A 22 mm vacuum hose climbs out of a cabinet inside a steel tube, 28 mm across and about 0.9 kg, that rises with a robot's column. This part holds the tube's upper end and sends the hose on toward the arm. It fixes to the edge of the column's 15 mm top plate, 95 mm from the column's centre, where there are two M6 threads 45 and 60 mm along the edge from the middle and 7.5 mm below the plate's top. The tube arrives level, its axis 26 mm above the plate's top and 112 mm from the column's centre, and should end 90 mm along the edge. The cabinet's roof comes within 48 mm of the plate's top. 300 a year, indoors.

The part is a bracket and a socket in one, so I mill it from an aluminium block 113 mm long and 34 mm wide. At 300 a year a casting would still need its bores and its face machined.

A 24 mm bore runs the whole length and gives the hose 1 mm all round. From the far end it opens to 28.1 mm for 60 mm, and the tube is bonded in there. Two diameters of lap hold it straight without a clamp. Walls round the socket are about 3 mm at the sides and 4 mm above and below.

Near the column the block reaches down over the plate's edge, where two M6 screws are sunk 14 mm. Farther out its underside steps up to 8 mm above the plate and follows the bore. Its lowest point is 33 mm above the roof. Tumbling takes off the edges before painting.

CAD program (build123d, mm):

```python
"""Hose guide."""

from dataclasses import dataclass
from math import radians, tan
from build123d import *

CLEARANCE = {3: 3.4, 4: 4.5, 5: 5.5, 6: 6.6, 8: 9, 10: 11, 12: 13.5}
HEAD = {3: 5.5, 4: 7, 5: 8.5, 6: 10, 8: 13, 10: 16, 12: 18}  # ISO 4762
SUNK = 0.3  # countersunk heads lie this far under a round face
BOND = 0.1
DRILL_POINT = 118
HOSE = 22
COLUMN_TOP_T = 15
GUIDE_X, GUIDE_L, GUIDE_W, GUIDE_TOP, GUIDE_BORE_Z, GUIDE_SCREWS = 37, 113, 34, 44, 26, (45, 60)
RISER = 28
RISER_LAP = 60


class R(float):
    """Marks a corner's size as a radius; a plain number is a chamfer."""


def section(outline, plane=Plane.XZ):
    """A sketch from corners (u, v) or (u, v, chamfer or R)."""
    with BuildSketch(plane) as sketch:
        Polygon(*[corner[:2] for corner in outline], align=None)
        for u, v, *size in outline:
            if size:
                corner = sketch.vertices().sort_by_distance((u, v, 0))[0]
                (fillet if isinstance(size[0], R) else chamfer)(corner, float(size[0]))
    return sketch.sketch


def facing(point, normal):
    """The mouth of a hole, or a screw's seat: z points out of the material."""
    return Plane(tuple(point), z_dir=tuple(normal)).location


def grid(xs, ys, z, way=1):
    return [facing((x, y, z), (0, 0, way)) for x in xs for y in ys]


@dataclass
class Holes:
    """Like holes. depth: of the full diameter; thread and seat: depths of the thread and of the counterbore."""

    places: list
    d: float
    depth: float
    m: float = 0
    thread: float = 0
    seat_d: float = 0
    seat: float = 0
    cone: float = 0  # 90 degree countersink, across
    reamed: bool = False

    point = property(lambda h: h.d / 2 / tan(radians(DRILL_POINT / 2)))
    seats = property(lambda h: [at * Pos(0, 0, -(SUNK if h.cone else h.seat)) for at in h.places])


def plain(places, m, through, seat=0):
    return Holes(places, CLEARANCE[m], through + 0.5, m, seat_d=HEAD[m] + 1 if seat else 0, seat=seat)


def drill(*patterns):
    """Cuts holes into the part that is being built."""
    for h in patterns:
        r = h.d / 2
        if h.thread:
            mouth = [(h.m / 2, 0), (h.m / 2, -h.thread), (r, -h.thread)]
        elif h.seat:
            mouth = [(h.seat_d / 2, 0), (h.seat_d / 2, -h.seat), (r, -h.seat)]
        else:
            mouth = [(h.cone / 2, 0), (r, r - h.cone / 2)] if h.cone else [(r, 0)]
        tool = Solid.revolve(section([(0, 0), *mouth, (r, -h.depth), (0, -h.depth - h.point)]).face(), 360, Axis.Z)
        with Locations(*h.places):
            add(tool, mode=Mode.SUBTRACT)


def guide_sketch():
    """Seen from the side: y = 0 is the top of the column's plate, and x = 0 lies GUIDE_X along its edge from the middle. z runs outward from that edge."""
    return section([(0, -COLUMN_TOP_T), (GUIDE_L * 0.35, -COLUMN_TOP_T), (GUIDE_L * 0.55, 8, R(10)), (GUIDE_L, 8), (GUIDE_L, GUIDE_TOP), (0, GUIDE_TOP)], Plane.XY)


def guide_holes():
    """Its screws, the riser's socket, and the hose's way."""
    mouth = [facing((GUIDE_L, GUIDE_BORE_Z, GUIDE_W / 2), (1, 0, 0))]
    return [plain(grid([x - GUIDE_X for x in GUIDE_SCREWS], [-COLUMN_TOP_T / 2], GUIDE_W), 6, GUIDE_W, 14),
            Holes(mouth, HOSE + 2, GUIDE_L + 0.5, seat_d=RISER + BOND, seat=RISER_LAP)]


sketch = guide_sketch()
thickness = GUIDE_W
holes = guide_holes()

with BuildPart() as piece:
    extrude(sketch, thickness, dir=(0, 0, 1))
    drill(*holes)

result = piece.part
```
